To keep a stack of two home batteries from tipping, a wall panel is screwed to two of these parts on top of each module, which makes 20,000 a year. From the midpoint between two M5 threads, 70 mm apart front to back in the module's top, the panel's face is an upright plane 12 mm to the left, and its M4 screws come 15.5 mm up, at 32, 20 and 2 mm forward and 36 mm back; a carrying handle begins 8 mm to the right, and the next module's floor is 41 mm up. The part carries no weight, but a pull of about 90 N at the top would tip the stack (1,060 N x 80 mm / 980 mm), so allow 100 N in any level direction, outdoors under eaves.

An angle does this job: a foot on the module and an upright for the panel. I fold it from 2 mm S235 in a progressive die, 88 mm long, so that all four panel screws and both M5 screws fall within it. It is painted white after folding, as bare S235 would rust outdoors.

The foot is 19 mm deep and stops 1 mm before the handle. The upright is 26 mm high, well under the next module's floor. With 100 N pushing sideways at 15.5 mm, its root sees 1,550 N·mm over 88 x 2² / 6 = 59 mm³, or 26 MPa.

A 7 mm lip along the top stiffens the upright and turns the sheet's edge away from hands. It ends 0.25 mm short of the 9.5 mm screw heads, so a driver still reaches them straight from above.

Two of the panel's screws get round 4.5 mm holes, which set its height. The other two get upright slots 8 mm long and may sit 1.75 mm higher or lower.

The model, in build123d:

```python
"""Top bracket. X points right, Y back and Z up.

The origin lies on the module's top, in the plane of the panel's face: 12 mm left of the midpoint between the M5 threads.
"""

from itertools import pairwise
from build123d import *

CLEAR = {3: 3.4, 4: 4.5, 5: 5.5, 6: 6.6, 8: 9}
BRACKET_L, BRACKET_H, BRACKET_FOOT, BRACKET_LIP, BRACKET_T, BRACKET_R = 88, 26, 19, 7, 2, 1.6
BRACKET_SCREWS = [(12, -35), (12, 35)]
BRACKET_HOLES, BRACKET_SLOTS, BRACKET_SLOT_L, BRACKET_HOLE_Z = (-32, -2), (-20, 36), 8, 15.5  # for the wall panel
CUT = Mode.SUBTRACT


def rod(d, z0, z1, places=((0, 0),), mode=Mode.ADD):
    """Upright cylinders or bores, in the open part."""
    with Locations(*[(x, y, (z0 + z1) / 2) for x, y in places]):
        Cylinder(d / 2, abs(z1 - z0), mode=mode)


def folded(points, t, r=None):
    """The section of a folded sheet: one face runs through the points, the metal lies on their left. r: the inside radius, or one for each bend."""
    radii = r if isinstance(r, tuple) else [r or t] * len(points)
    near = [Vector(*p) for p in points]
    ways = [(b - a).normalized() for a, b in pairwise(near)]
    lefts = [Vector(-w.Y, w.X) for w in ways]
    far = [p + (m + n) * (t / (1 + m.dot(n))) for p, m, n in zip(near, [lefts[0], *lefts], [*lefts, lefts[-1]])]
    with BuildSketch(mode=Mode.PRIVATE) as section:
        Polygon(*near, *far[::-1], align=None)
        for k, ((before, after), radius) in enumerate(zip(pairwise(ways), radii), 1):
            outer, inner = (near[k], far[k]) if before.cross(after).Z > 0 else (far[k], near[k])
            fillet(section.vertices().sort_by_distance(inner)[0], radius)
            fillet(section.vertices().sort_by_distance(outer)[0], radius + t)
    return section.sketch


with BuildPart() as bracket:
    with BuildSketch(Plane.XZ):
        add(folded([(BRACKET_LIP, BRACKET_H), (0, BRACKET_H), (0, 0), (BRACKET_FOOT, 0)], BRACKET_T, BRACKET_R))
    extrude(amount=BRACKET_L / 2, both=True)
    rod(CLEAR[5], 0, BRACKET_T, BRACKET_SCREWS, CUT)
    with BuildSketch(Plane.YZ):
        with Locations(*[(y, BRACKET_HOLE_Z) for y in BRACKET_HOLES]):
            Circle(CLEAR[4] / 2)
        with Locations(*[(y, BRACKET_HOLE_Z) for y in BRACKET_SLOTS]):
            SlotOverall(BRACKET_SLOT_L, CLEAR[4], rotation=90)
    extrude(amount=BRACKET_T, mode=CUT)

result = bracket.part
```
